A small underwater vehicle is levelled by loose ballast in its nose. Design the main ballast piece; thinner shims do the fine setting.

- At least 1.6 kg in all, in steps of no more than 0.25 kg, and as low as possible
- Held on two M6 studs along the vehicle's axis, 52 mm apart and 39 mm below it, with 118 mm of free length; heights are measured square to the stack, which is turned 18° to port
- Goes in and out along the axis through a ring of 120 mm bore
- A plug lies above the stack, its underside 21.7 mm below the axis
- Salt drops may reach it
- 16 pieces a year

The pieces must be heavy, low and easy to lift out, so each is a plain steel plate shaped like the bottom of the bore. Its edge has a radius of 59.5 mm, which leaves 0.5 mm in the ring while the plate slides along its studs. The flat top lies 23 mm below the axis, 1.3 mm under the plug.

That outline has 2,820 mm² of face. At 10 mm thick it weighs 0.22 kg, within the step allowed. Eight plates make 1.77 kg and fill 80 mm of the studs, so there is length left for shims and nuts.

Laser cutting suits a flat outline in small numbers and needs no tool. The two 6.6 mm holes are drilled to slide freely on M6. The top corners are rounded to 3 mm for the hands that change the trim. Zinc plating is enough for occasional salt drops inside a closed hull.

The part in CadQuery (millimetres):

```python
"""Nose weight."""

import math

import cadquery as cq

TRIM_T = 10
WEIGHT_R = 59.5
WEIGHT_TOP = -23
WEIGHT_STUDS = [(-26, -39), (26, -39)]
CLEAR = {2.5: 2.7, 3: 3.4, 4: 4.5, 6: 6.6}

thickness = TRIM_T
half_width = math.sqrt(WEIGHT_R**2 - WEIGHT_TOP**2)

plate = (
    cq.Workplane("XY")
    .moveTo(-half_width, WEIGHT_TOP)
    .threePointArc((0, -WEIGHT_R), (half_width, WEIGHT_TOP))
    .close()
    .extrude(thickness)
    .edges("|Z")
    .fillet(3)
    .faces(">Z")
    .workplane(origin=(0, 0, thickness))
    .pushPoints(WEIGHT_STUDS)
    .hole(CLEAR[6])
)

result = plate
```
